- Job: left wall of a welded box column, 87 x 150 mm in plan, that carries a vertical slide.
- It stands on the foot, 26 mm above the machine table, and ends level with the column's top at 535 mm.
- Its front edge butts against the front plate's lip, 3 mm behind the column's face. It runs to the column's rear face and covers the rear wall's edge.
- A switch block is screwed on outside: M4 at 22 and 35 mm from the front edge, 470.5 mm above the lower edge. The switch's lead enters the column at 13 mm, same height, through a rubber bush for a 6 mm hole.
- Worst load on the whole column: 241 N m, bending it front to back.
- Indoors, in dry shop air; 60 a year.

Its neighbours set the outline: 147 x 509 mm. What remains to choose is the thickness and how it is made.

I take S235 sheet of 4.76 mm. If the two side walls carried all the bending between them, each would see 120 N m on a section modulus of 4.76 x 147² / 6 = 17,100 mm³, or 7 MPa. Strength is no issue. The thickness is there for stiffness, for welding without much distortion, and for threads: an M4 gets nearly seven turns in it, so no weld nuts are needed.

A flat rectangle with a few holes suits laser cutting. The threads are then drilled and tapped in the flat, before welding, while the plate lies easily on a table.

The lead's hole is a plain 6 mm for the bush. Four M6 threads, at 75 and 119 mm from the front edge and 359 and 464 mm up, are spare.

The part in build123d (millimetres):

```python
"""Left plate."""

from build123d import *

UP = (0, 0, 1)


def rectangle(x0, x1, y0, y1, *radius):
    return [(x0, y0, *radius), (x1, y0, *radius), (x1, y1, *radius), (x0, y1, *radius)]


SEAT_Y = 22
FOOT_D = 150
FOOT_T = 26
UPRIGHT_TOP = 535
WALL = 4.76  # side, rear and top plates
FRONT_LIP = 3
WALL_H = UPRIGHT_TOP - FOOT_T
SIDE_Y, REAR_Y = SEAT_Y + FRONT_LIP, SEAT_Y + FOOT_D
SIDE_OUTLINE = rectangle(0, REAR_Y - SIDE_Y, 0, WALL_H)
SPARE_HOLES = [(y, z) for y in (100, 144) for z in (385, 490)]  # M6, in the left side
HOME_Y = 16
HOME_Z = 496.5
HOME_SCREWS = (31, 44)  # M4, back from the block's face
HOME_WAY = (12, 22)
HOME_HOLE_D = 6
LEFT_TAPS = {6: [(y - SIDE_Y, z - FOOT_T) for y, z in SPARE_HOLES], 4: [(HOME_Y + y - SIDE_Y, HOME_Z - FOOT_T) for y in HOME_SCREWS]}
LEFT_HOLES = {HOME_HOLE_D: [(HOME_Y + HOME_WAY[1] - SIDE_Y, HOME_Z - FOOT_T)]}
HIGH = (Align.CENTER, Align.CENTER, Align.MAX)


def shape(corners, plane=Plane.XY):
    with BuildSketch(plane) as sketch:
        Polygon(*[c[:2] for c in corners], align=None)
        for x, y, radius in (c for c in corners if len(c) == 3):
            fillet(sketch.vertices().sort_by_distance((x, y, 0))[0], radius)
    return sketch.sketch


def at_z(z, spots):
    return [(x, y, z) for x, y in spots]


def facing(spots, way):
    """Places on a face that looks that way."""
    return [Plane(spot, z_dir=way).location for spot in spots]


def drilled(spots, way, d, depth):
    with Locations(facing(spots, way)):
        Cylinder(d / 2, depth, align=HIGH, mode=Mode.SUBTRACT)


def flat_plate(outline, thickness, *hole_sets):
    with BuildPart() as plate:
        extrude(shape(outline), thickness)
        for holes in hole_sets:
            for d, spots in holes.items():
                drilled(at_z(thickness, spots), UP, d, thickness)
    return plate.part


result = flat_plate(SIDE_OUTLINE, WALL, LEFT_TAPS, LEFT_HOLES)
```
